A delivery robot's battery goes in and out from below, through an opening of 192 x 134 mm in its 4 mm base plate, and this part closes the opening and carries the pack. Taking the middle of the four M4 threads in the base plate (194 x 156 mm apart) as datum, the opening's middle lies 1 mm to the rear, and the pack, 180 x 130 mm and 3.9 kg on a glued foam pad, 3 mm to the front; that pad and a second one over the pack, each 120 x 100 mm, are squeezed from 5 to 3.5 mm when the part is screwed on; four M4 screw tips stand 2 mm out of the plate's underside on a pattern of 140 x 166 mm about the pack's middle. The underside is 36 mm above the floor and at least 25 mm must stay free for sills, knocks reach 3 g, a technician handles the part bare-handed, and 2,000 are needed a year.

A flat plate does all of this, so I cut it by laser from 3 mm mild steel and leave out any bend. It takes 3 mm of the 11 mm of height, and low screw heads fit under it.

At 3 g the pack presses with 3.9 x 9.81 x 3 = 115 N. The squeezed foam presses all the time: if it pushes back with 0.05 N/mm2, that is 120 x 100 x 0.05 = 600 N more, and 715 N in all. Only the four screws hold the plate up, so the longer way between them counts. If the load stood on the middle line between the screws, 194 mm apart, the stress would be 715 x 194 / 4 / 264 = 131 MPa, and mild steel yields at 235 MPa. The thickness is enough. The plate bows by at most 1.3 mm along and 0.6 mm across, less than the 3 mm by which the two pads are squeezed together, so the pack stays held.

The outline is 210 x 176 mm. It laps the opening by 8 to 10 mm at the ends and 21 mm at the sides, and leaves 8 and 10 mm from the screws to the edges. Four 4.5 mm holes take the M4 screws. Four more of 5.5 mm clear the screw tips, which would otherwise hold the plate off the base. The corners have a 6 mm radius and the edges are tumbled, since it is handled at every battery change.

The part in FreeCAD (millimetres):

```python
"""Battery tray. Comes off from below, with the battery on it.

The middle of the base plate's four M4 threads lies at x = -3. The rear is +x, and z = 0 is the tray's underside.
"""

import FreeCAD as App
import Part
from FreeCAD import Vector

CLEAR = {2: 2.4, 3: 3.4, 4: 4.5, 5: 5.5, 6: 6.6}  # clearance holes, ISO 273
DECK_T = 3
BATTERY_X = -6
CASE_SCREWS = (140, 166)
TRAY, TRAY_X, TRAY_SCREWS = (210, 176), -3, (194, 156)  # outline, x of its middle, and pattern of its screws


def square(x, y, at=(0, 0)):
    """The corners of a hole pattern x by y."""
    return [(at[0] + i * x / 2, at[1] + k * y / 2) for i in (-1, 1) for k in (-1, 1)]


CASE_SPOTS = square(*CASE_SCREWS, (BATTERY_X, 0))
TRAY_SPOTS = square(*TRAY_SCREWS, (TRAY_X, 0))


def holes(d, points):
    """Round holes through the tray, as cylinders to cut. A hole of a whole thread size is tapped."""
    return [Part.makeCylinder(d / 2, DECK_T + 2, Vector(x, y, -1)) for x, y in points]


tray = Part.makeBox(TRAY[0], TRAY[1], DECK_T, Vector(TRAY_X - TRAY[0] / 2, -TRAY[1] / 2, 0))
tray = tray.makeFillet(6, [e for e in tray.Edges if e.BoundBox.ZLength > DECK_T / 2])
tray = tray.cut(holes(CLEAR[4], TRAY_SPOTS))
tray = tray.cut(holes(CLEAR[5], CASE_SPOTS))  # room for the screws' tips

result = tray
Part.show(result)
```
